Behind the sweeper's pickup roller the steel hood stops 100 mm above the road. Something must close that gap, keep thrown litter and dust inside, and give way to stones and kerbs.

Heights are from the road, and widths from the machine's centre. The hood's back wall is upright and has three holes for M5 screws, 150 mm up, at 0 and ±290 mm. A steel strip 20 mm high clamps the piece against the wall's outside, centred on those screws. The hood's side walls stand at ±335 mm and run past the back wall. The roller is 250 mm in diameter, turns at 500 rpm and throws grit at 6.5 m/s. Sun, ozone, frost and salt water all reach this place. We need 100 a year, plus spares.

It has to bend and spring back for years outdoors, so I choose EPDM, which stands sun and ozone well. A flat piece cut from 6 mm sheet needs no mould, and dealers can replace it with three screws.

The flap is 664 mm wide, which leaves 3 mm at each side wall so that it swings without rubbing. From the screw line it hangs 142 mm and ends 8 mm above the road. Grit has little room to escape, yet the edge does not drag on flat paving.

Above the screws it rises 10 mm, level with the top of the clamping strip. The strip spreads the grip of three screws over the whole width, so the rubber does not tear at its 5.5 mm holes.

The corners are rounded to 3 mm.

The model, in CadQuery:

```python
"""Cross flap, drawn lying flat. The origin is the middle screw hole, 150 above the road; y points up, and z from the hood's wall to the strip."""

import cadquery as cq

HOOD_X = 335
FLAP_FOOT_Z = 8
FLAP_T = 6
FLAP_PITCH = 290
CROSS_FLAP_Z = 150


def flap_spots(z=0):
    return [(k * FLAP_PITCH, z) for k in (-1, 0, 1)]


below = CROSS_FLAP_Z - FLAP_FOOT_Z
t = FLAP_T

result = (
    cq.Workplane("XY")
    .center(0, (10 - below) / 2)
    .rect(2 * (HOOD_X - 3), below + 10)
    .extrude(t)
    .edges("|Z")
    .fillet(3)
    .cut(cq.Workplane("XY").pushPoints(flap_spots()).circle(5.5 / 2).extrude(t))
)
```
